- Roof of a floor-standing compressor cabinet with mains electrics inside. People set an instrument on it: allow 334 N. The room is at 10 to 38 °C.
- Datum: centre of the cover's lower edge; x to the rear, y across, z up, in mm.
- Side panels below end at y ±245 and x −270, with front corners of 35 radius.
- Two rails, outer faces at y ±244, have M4 threads at x −214 and 8, z 13.
- The steel chassis can bear weight on two lips at z 138: x −27 to −15, and x 248 to 260 within y ±110.
- Between the lips a thin metal lid, its top at z 137, covers the chassis over y ±236. Its own slots lie within y ±80.
- The control panel at x 260 must stay open to the rear over y ±223, up to z 125.
- Pipes in front of the chassis reach z 124.
- Warm air must get out, but no 12 mm finger in.
- Room: 560 wide, 226 high.
- 2,000 a year.

Sixty vents and corners that change radius would be slow work in sheet, so I mould the cover. Mains parts lie beneath, hence flame-retardant ABS. It is 150 mm high, with 3.2 mm sides and a 4.2 mm roof and front.

Two ribs, 7.8 mm deep, run front to back at y ±101.5 and stand on the chassis lips, so an instrument over the chassis rests on steel. Two cross ribs stiffen the roof in the gaps between the vent groups.

The vents are 3 mm slots, too narrow for a finger. A wire or a small screw can still get through, so the chassis lid must be in place to keep it off the live parts. They start 159 mm from the centre line and run over the edge and down the sides, so an instrument in the middle leaves them open.

The front corners widen from 6 mm radius at the top to 38 at the bottom, 3 mm outside the panels. The mould needs three slides: one a side for vents and screw holes, and one for the rear face.

The part in FreeCAD (millimetres):

```python
"""Top cover."""

import FreeCAD as App
import Part
from FreeCAD import Vector
from math import sin, tan

WIDTH, DEPTH, HEIGHT = 496, 546, 674
REAR_X, FRONT_X = DEPTH / 2, -DEPTH / 2
SEAM_Z = 524
SKIN_T = 0.91
SIDE_Y, CORNER_R = 245, 35
FRAME_Y = SIDE_Y - SKIN_T
COVER_WALL, COVER_ROOF = 3.2, 4.2  # sides and rear; top and front
COVER_DRAFT, COVER_FRONT_X, COVER_EDGE_R, COVER_INNER_R = 4, -240, 4.7, 1.2
COVER_WINDOW_Y, COVER_WINDOW_Z = 226, 655
GROOVE_Y, GROOVE_W, GROOVE_H, CROSS_SEAM_X, CROSS_SEAM = 101.5, 5, 1.2, 262, (3, 0.5)
VENT_X, VENT_COUNT, VENT_PITCH, VENT_W, VENT_Y, VENT_Z = (-154.5, 10, 174.5), 10, 9.7, 3, 159, 578
RIB_X, RIB_T, ROOT_R = (-72, 92), 2, 0.8
PANEL_X = 260
PANEL_TOP = 662
X, Y, Z = Vector(1, 0, 0), Vector(0, 1, 0), Vector(0, 0, 1)
CLEAR = {3: 3.4, 4: 4.8, 5: 5.5, 6: 7, 8: 9}
COVER_SCREW_X, COVER_SCREW_Z = (-214, 8), 537
COVER_GRIP = WIDTH / 2 - FRAME_Y - COVER_DRAFT * (COVER_SCREW_Z - 6 - SEAM_Z) / (HEIGHT - SEAM_Z)


def rounded_line(points, radii):
    """Closed lines through the points, with an arc of the given radius at each corner."""
    spans = []
    for k, (b, radius) in enumerate(zip(points, radii)):
        if not radius:
            spans.append((b, None, b))
            continue
        u, v = (points[k - 1] - b).normalize(), (points[(k + 1) % len(points)] - b).normalize()
        half = u.getAngle(v) / 2
        spans.append((b + u * (radius / tan(half)), b + (u + v).normalize() * (radius / sin(half) - radius), b + v * (radius / tan(half))))
    edges = []
    for span, following in zip(spans, spans[1:] + spans[:1]):
        if span[1] is not None:
            edges.append(Part.Arc(*span).toShape())
        edges.append(Part.LineSegment(span[2], following[0]).toShape())
    return Part.Wire(edges)


def outline(points, u=X, v=Y, origin=Vector()):
    """A closed wire from its corners, (u, v) or (u, v, radius)."""
    return rounded_line([origin + u * p[0] + v * p[1] for p in points], [p[2] if len(p) > 2 else 0 for p in points])


def oblong(u0, u1, v0, v1):
    return [(u0, v0), (u1, v0), (u1, v1), (u0, v1)]


def prism(axis, points, start, end):
    """Extrudes an outline along an axis. It is drawn in y and z for X, in x and z for Y."""
    u, v = (Y, Z) if axis is X else (X, Z)
    return Part.Face(outline(points, u, v, axis * start)).extrude(axis * (end - start))


def drafted(first, z0, second, z1):
    """A solid with straight sides between two outlines."""
    return Part.makeLoft([outline(first, origin=Z * z0), outline(second, origin=Z * z1)], True, True)


def cover_body(wall=0, roof=0):
    """The top cover's outside, or with its walls the room under it. Its front corners open from the top edge to the side panels' radius."""
    def plan(front, draft, radius):
        x, y = REAR_X - draft - wall, WIDTH / 2 - draft - wall
        return [(front + roof, -y, radius - roof), (x, -y, 5.5 - wall), (x, y, 5.5 - wall), (front + roof, y, radius - roof)]

    height = HEIGHT - SEAM_Z - roof
    lean = (COVER_FRONT_X - FRONT_X) / (HEIGHT - SEAM_Z)
    body = drafted(plan(FRONT_X, 0, CORNER_R + 3), 0, plan(COVER_FRONT_X - lean * roof, COVER_DRAFT, 6), height)
    return body.makeFillet(COVER_INNER_R if wall else COVER_EDGE_R, [e for e in body.Edges if e.CenterOfMass.z > height - 0.01])


def cover_window():
    sill = COVER_WINDOW_Z - SEAM_Z
    return [(-COVER_WINDOW_Y - 0.1, -1), (COVER_WINDOW_Y + 0.1, -1), (COVER_WINDOW_Y - 1.1, sill, 5), (1.1 - COVER_WINDOW_Y, sill, 5)]


def vent_slot():
    """Runs over the top and down the right side, and narrows toward the inside."""
    top, half, deep = HEIGHT - SEAM_Z, WIDTH / 2, COVER_ROOF + 0.5
    sill, shoulder = VENT_Z - SEAM_Z, half - COVER_DRAFT
    flank = half - COVER_DRAFT * sill / top
    stations = [((VENT_Y, top + 0.2), (VENT_Y + 0.2, top - deep)), ((shoulder + 0.2, top + 0.2), (shoulder - deep, top - deep)), ((flank + 0.2, sill), (flank - deep, sill + 0.2))]
    wires = []
    for out, inside in stations:
        points = [Vector(-VENT_W / 2, *out), Vector(VENT_W / 2, *out), Vector(VENT_W / 2 - 0.2, *inside), Vector(0.2 - VENT_W / 2, *inside)]
        wires.append(Part.makePolygon(points + points[:1]))
    return Part.makeLoft(wires, True, True)


top, half = HEIGHT - SEAM_Z, WIDTH / 2
ceiling, rib_z = top - COVER_ROOF, PANEL_TOP - SEAM_Z
outside, room, slot = cover_body(), cover_body(COVER_WALL, COVER_ROOF), vent_slot()


def rib(u):
    flank = [(RIB_T / 2 - 0.2, rib_z, 0), (RIB_T / 2, ceiling, ROOT_R), (RIB_T, ceiling, 0), (RIB_T, ceiling + 0.5, 0)]
    return [(u + side * out, z, radius) for side in (1, -1) for out, z, radius in flank[::side]]


ribs = [prism(Y, rib(x), COVER_DRAFT + 2 - half, half - COVER_DRAFT - 2) for x in RIB_X]
jambs, grooves = [], []
for side in (-1, 1):
    y, jamb = side * GROOVE_Y, side * COVER_WINDOW_Y
    ribs.append(prism(X, rib(y), COVER_FRONT_X + 1, REAR_X - COVER_DRAFT - 2))
    grooves.append(prism(X, [(y - GROOVE_W / 2, top), (y - GROOVE_W / 2 + 1, top - GROOVE_H, ROOT_R), (y + GROOVE_W / 2 - 1, top - GROOVE_H, ROOT_R), (y + GROOVE_W / 2, top)], FRONT_X, REAR_X))
    jambs.append(drafted(oblong(PANEL_X + 3.2, REAR_X - 2, *sorted((jamb, jamb + side * 1.5))), 0, oblong(PANEL_X + 0.5, REAR_X - COVER_DRAFT - 2, *sorted((jamb - side * 1.3, jamb + side * 2.8))), ceiling + 1))

cover = outside.cut(room)
for piece in ribs + jambs:
    cover = cover.fuse(piece).removeSplitter()
for groove in grooves:
    cover = cover.cut(groove)

seam = [(CROSS_SEAM_X - CROSS_SEAM[0] / 2, top), (CROSS_SEAM_X, top - CROSS_SEAM[1], ROOT_R), (CROSS_SEAM_X + CROSS_SEAM[0] / 2, top)]
cover = cover.cut(prism(Y, seam, -GROOVE_Y, GROOVE_Y))
cover = cover.cut(prism(X, cover_window(), PANEL_X, REAR_X + 1))

vents = []
for turn in (0, 180):
    turned = slot.rotated(Vector(), Z, turn)
    for x in VENT_X:
        for i in range(VENT_COUNT):
            vents.append(turned.translated(X * (x + (i - (VENT_COUNT - 1) / 2) * VENT_PITCH)))
cover = cover.cut(vents)

screw_holes = [
    Part.makeCylinder(CLEAR[4] / 2, COVER_GRIP + 1, Vector(x, side * (FRAME_Y - 0.5), COVER_SCREW_Z - SEAM_Z), Y * side)
    for side in (-1, 1) for x in COVER_SCREW_X
]
cover = cover.cut(screw_holes)

result = cover
Part.show(result)
```
